Six microphones under the crown of a lobby robot locate a speaker by comparing what each one hears. Sound that leaks from one port to another, or in from the tilt servo inside the head, spoils this.

- Datum: the top face of the microphone board, on its centre. The board is 58 mm across.
- The microphones open upward through 1 mm holes, evenly spaced on a 44 mm circle.
- The crown has a 2 mm port above each of them. Round the ports it offers a flat land, 2 mm above the board, as wide as the seal needs.
- The crown is screwed down last, and nobody can see inside while doing it. The seal must stay in place by itself.
- The crown is a thin shell and must not be pushed up.
- Quantity: 150 a year.

One ring seals all six ports. Six separate washers would have to be placed one by one, and any could slip unseen.

It is closed-cell foam, which blocks sound and presses only lightly on the crown. The foam is 3 mm thick and squeezed to 2 in the gap, enough to follow small unevenness. Its self-adhesive face holds it to the board before the crown goes on.

The ring is 52 mm outside and 36 inside, so the 44 mm circle runs along its middle. Each port has its own 3 mm hole, wider than the microphone's 1 mm and the crown's 2 mm, so a small shift covers neither. That leaves 2.5 mm of foam towards each edge and 19 mm between neighbouring holes.

A laser cuts outline and holes from sheet in one go, without a die.

The part in build123d (millimetres):

```python
"""Microphone gasket."""

import math
from build123d import *

UP = (0, 0, 1)
HANGING = (Align.CENTER, Align.CENTER, Align.MAX)


def spot(x, y, z, way=UP):
    """The place of a screw's seat or a hole's mouth; its z points out of the work."""
    return Location(Plane((x, y, z), z_dir=way))


def circle(r, count, z, first=0, way=UP):
    return [spot(r * math.cos(a), r * math.sin(a), z, way) for k in range(count) for a in [math.radians(first + 360 * k / count)]]


def sunk(places, depth):
    return [place * Pos(0, 0, -depth) for place in places]


MIC_R = 22
MIC_Z = 20
MIC_GASKET = (52, 36, 3)
MICS = circle(MIC_R, 6, MIC_Z)


def bore(places, d, depth, mode=Mode.SUBTRACT):
    """Round holes, or with Mode.ADD bosses, from each place down its axis."""
    with Locations(*places):
        Cylinder(d / 2, depth, align=HANGING, mode=mode)


def outline(points, plane=Plane.XY):
    return Face(Wire.make_polygon([plane.from_local_coords(p) for p in points]))


def turned(profile):
    """A half section (radius, z) revolved about z."""
    revolve(outline(profile, Plane.XZ), Axis.Z)


outside, inside, thick = MIC_GASKET
with BuildPart() as gasket:
    turned([(inside / 2, 0), (outside / 2, 0), (outside / 2, thick), (inside / 2, thick)])
    bore(sunk(MICS, MIC_Z - thick), 3, thick)

result = gasket.part
```
